In a three-stage forklift mast the inner stage is put into the middle stage from below. Afterwards something must close the middle stage's foot, hold its rails apart, and carry the inner stage when the mast is down.

Datum: the mast's middle and the common back face of the rails, which are all 140 mm deep and end at one level. Middle rails: web outer faces at ±245 mm, with two M8 threads in each foot at ±237, 30 and 110 mm forward. Inner rails: from ±140 to ±190. Outer rails begin at ±250; near their tops, strips reach in to ±245.5, from 0.5 to 15.5 mm forward, and your part must pass them at assembly. A fixed tie leaves 65 mm free behind the datum, between ±229.

If the chains go slack, 21 kN rests on it. Use at most 35 mm under the rails. 100 a year.

It has to come off, so it is a screwed plate: four M8 screws into the middle rails' feet, through 9 mm holes.

Its shape is a flat U. Two pads lie under the rails, from 140 to 247 mm out, and catch the inner rails on their whole depth. A strip 59 mm deep joins them behind, 6 mm clear of the fixed tie. The pads' rear outer corners are cut at a slant, to pass the strips on the outer rails.

With slack chains each side carries 10.5 kN, about 55 mm inside the screws. The strip then sees 578,000 / 3,933 mm³ = 147 MPa at 20 mm thickness, well within S355. Each screw's share of the load is about 5.3 kN. As the strip bends, the plate pries on the web's outer edge, only 8 mm outside the screws, and raises their pull to nearly 20 kN; so they must be of grade 10.9, whose proof load is 30 kN. Plate and screw heads together take 25 mm under the rails. Laser cutting gives the outline in one step.

The part in build123d (millimetres):

```python
"""Middle sole.

x runs from the mast's middle, y forward with the rails' common back face at 1315, z up from the sole's underside: the rails' feet are at z = 20.
"""

from build123d import *

RAIL = (140, 50, 16)
RAIL_Y = 1385
RAIL_BACK, RAIL_FRONT = RAIL_Y - RAIL[0] / 2, RAIL_Y + RAIL[0] / 2
OUTER_X, RAIL_STEP = 300, 55
MIDDLE_X, INNER_X, CARRIAGE_X = (OUTER_X - k * RAIL_STEP for k in (1, 2, 3))
TIE_BACK = 1256
SOLE_T, SOLE_SCREW_YS = 20, (RAIL_Y - 40, RAIL_Y + 40)
CLEAR = {3: 3.4, 4: 4.5, 5: 5.5, 6: 6.6, 8: 9, 10: 11, 12: 13.5, 16: 17.5, 20: 22}
CUT = Mode.SUBTRACT


def mirrored(half):
    return half + [(-x, y) for x, y in reversed(half)]


def holes(d, points):
    with Locations(*points):
        Circle(d / 2, mode=CUT)


half = [(222, TIE_BACK), (222, RAIL_BACK), (MIDDLE_X - 8, RAIL_BACK), (MIDDLE_X + 2, RAIL_BACK + 24), (MIDDLE_X + 2, RAIL_FRONT), (INNER_X - RAIL[1], RAIL_FRONT), (INNER_X - RAIL[1], RAIL_BACK)]  # its cut corners pass the wear strips
with BuildPart() as plate:
    with BuildSketch():
        Polygon(*mirrored(half), align=None)
        holes(CLEAR[8], mirrored([(MIDDLE_X - RAIL[2] / 2, y) for y in SOLE_SCREW_YS]))
    extrude(amount=SOLE_T)

result = plate.part
```
